We need the fixed beam of a telescopic arm; two work side by side. Measure along it from the hinge axis. A hinge block ends at 16 and holds the beam by one M5 screw on its centre line. A cross plate sits on top, 10 above the centre line, with M5 screws at 180 and 223. On the outer flank come a clamp at 301 and 324 and, on one of the two beams, a camera at 188, all M5.

A second beam slides underneath for 120 mm, its top 10.3 below the centre line. It is guided by a head 10 wide on a 5.6 neck that must run along your underside. If the arm jams, this beam sees 24 N m of bending near the cross plate. Positions may need adjusting at assembly. 300 a year.

The sliding head needs an undercut groove along the underside, and the screws need adjustable places on two other faces. Standard 20 x 20 slotted aluminium profile gives all of that for a saw cut, where milling the groove into a solid bar would cost far more. Its slot is 6.2 wide and opens to 11 behind the lips, so the neck has 0.6 mm of play and the head 1.

The section modulus is about 0.73 cm³, so 24 N m makes 33 MPa, a small part of what this alloy takes.

The rear end is cut square at 16 and its core hole tapped M5, 16 deep, for the hinge screw. The front end is mitred at 45 degrees and crosses the centre line at 337, which leaves 13 beyond the last clamp screw. Black anodising finishes it.

The model, in FreeCAD:

```python
"""Main rail."""

import FreeCAD as App
import Part
from FreeCAD import Vector

TAP_DRILL = {3: 2.5, 4: 3.3, 5: 4.2, 8: 6.8}
RAIL = 20
RAIL_SLOT = 6.2
RAIL_LIP = 1.8
RAIL_ROOM = 11
RAIL_CORE = 7.8
RAIL_THREAD = 16
KNUCKLE_L = 16
MAIN_END = 337  # on the rail's axis; the end is mitred 45 degrees
X = Vector(1, 0, 0)


def both_sides(half):
    """Corners of the +y half, followed by their mirror images."""
    return [*half, *[(-y, z) for y, z in half[::-1]]]


def rail_section(start, length):
    """20 series aluminium profile, slot 6, with a 4.2 mm core hole."""
    face, lip, floor, room, slot = RAIL / 2, RAIL / 2 - RAIL_LIP, RAIL_CORE / 2, RAIL_ROOM / 2, RAIL_SLOT / 2
    web = 1.1  # half the diagonal web, measured along a face
    corners = both_sides([(floor - web, floor), (room, room + web), (room, lip), (slot, lip), (slot, face + 1)])
    points = [Vector(start, y, z) for y, z in corners]
    groove = Part.Face(Part.makePolygon(points + points[:1])).extrude(X * length)

    bar = Part.makeBox(length, RAIL, RAIL, Vector(start, -face, -face))
    bar = bar.makeFillet(1.5, [e for e in bar.Edges if abs(e.CenterOfMass.x - start - length / 2) < 0.01
                               and e.BoundBox.XLength > length / 2])
    for i in range(4):
        bar = bar.cut(groove.rotated(Vector(0, 0, 0), X, 90 * i))
    return bar.cut(Part.makeCylinder(TAP_DRILL[5] / 2, length, Vector(start, 0, 0), X))


rail = rail_section(KNUCKLE_L, MAIN_END + RAIL - KNUCKLE_L)

# 45 degree mitre
far = 2 * RAIL
mitre = Part.Face(Part.makePolygon([
    Vector(MAIN_END - far, -RAIL, far),
    Vector(MAIN_END + far, -RAIL, -far),
    Vector(MAIN_END + far, -RAIL, far),
    Vector(MAIN_END - far, -RAIL, far),
])).extrude(Vector(0, 2 * RAIL, 0))
rail = rail.cut(mitre)

rail = rail.cut(Part.makeCylinder(5 / 2, RAIL_THREAD, Vector(KNUCKLE_L, 0, 0), X))

result = rail
Part.show(result)
```
